- Closes the cable mouth of a drone's motor controller against rain, dust and washing.
- Datum: middle of the mouth's lower edge; y across, z up.
- Mouth: a notch in a 1.8 mm aluminium wall, 51 mm wide at the bottom, 51.9 mm at the top, 22.2 mm high. A flat lid closes it from above.
- Inside, against the wall, a screw post stands on each side of the mouth. The posts are 55.6 mm apart at the top and 54.3 mm at z = −2; the case's floor is at z = −3.
- Five silicone-covered power leads, about 5.5 mm thick, at z = 17.2 and y = 19, 11, 3, −5 and −14.
- One signal cable, 2.6 mm, at y = −12, z = 4.
- The leads are tugged outward and shake with the rotor; they get warm.
- The seal is slid along the leads before the case is closed.
- 40,000 a year.

Six leads of two sizes have to be tight in one opening, and the seal must stay soft when warm. Moulded silicone does both. The plug is 0.7 mm larger than the mouth on every side and follows its taper, so pressing it down and closing the lid squeezes it all round.

Each lead has its own bore: 5.2 mm for the power leads and 2.4 mm for the signal cable. Both are a little tight, so they seal and grip. The power leads' 8 mm spacing leaves at least 2.8 mm of rubber between bores.

The plug is 4 mm long, enough to overlap the 1.8 mm wall. Behind it a 1.5 mm flange, 1.5 to 2 mm wider on each side, sits inside the case and stops a tug from drawing the seal out. It is 56.4 mm wide, so the screw posts squeeze it by 0.4 mm a side at the top and 1 mm at the foot. That is under 4% of its width, and the soft rubber can bulge into the case. All bores run the same way, so the part strips off plain straight pins.

The model, in CadQuery:

```python
"""Front lead seal. The middle of the mouth's lower edge is at y = 0, z = -54.2; +x points out of the case."""

from math import radians, tan
import cadquery as cq

DRAFT = 1.2
CRADLE_LOW = -32
ESC_BOARD_Z = -54.2
ESC_MOUTH, SEAL_GRIP, SEAL_X = 51, 0.7, (-86, -84.5, -80.5)  # the lead seal's squeeze, and its back, shoulder and front
ARM_LEADS = {"A": (19, -37, 5.2), "B": (11, -37, 5.2), "C": (3, -37, 5.2), "minus": (-5, -37, 5.2), "plus": (-14, -37, 5.2), "can": (-12, -50.2, 2.4)}  # y, z and bore in the seal


def lean(height, draft=DRAFT):
    return abs(height) * tan(radians(draft))


leads = ARM_LEADS

back, shoulder, front = SEAL_X
half, top = ESC_MOUTH / 2 + SEAL_GRIP, CRADLE_LOW + SEAL_GRIP
low, wide = ESC_BOARD_Z - SEAL_GRIP, half + lean(top - ESC_BOARD_Z)

flange = (
    cq.Workplane("YZ")
    .workplane(offset=back)
    .moveTo(0, (ESC_BOARD_Z - 2 + top) / 2)
    .rect(2 * (half + 2), top - (ESC_BOARD_Z - 2))
    .extrude(shoulder - back)
)
plug = (
    cq.Workplane("YZ")
    .workplane(offset=shoulder)
    .polyline([(half, low), (wide, top), (-wide, top), (-half, low)])
    .close()
    .extrude(front - shoulder)
)
seal = flange.union(plug)
for y, z, d in leads.values():
    seal = seal.cut(cq.Workplane("YZ").workplane(offset=back).moveTo(y, z).circle(d / 2).extrude(front - back))

result = seal
```
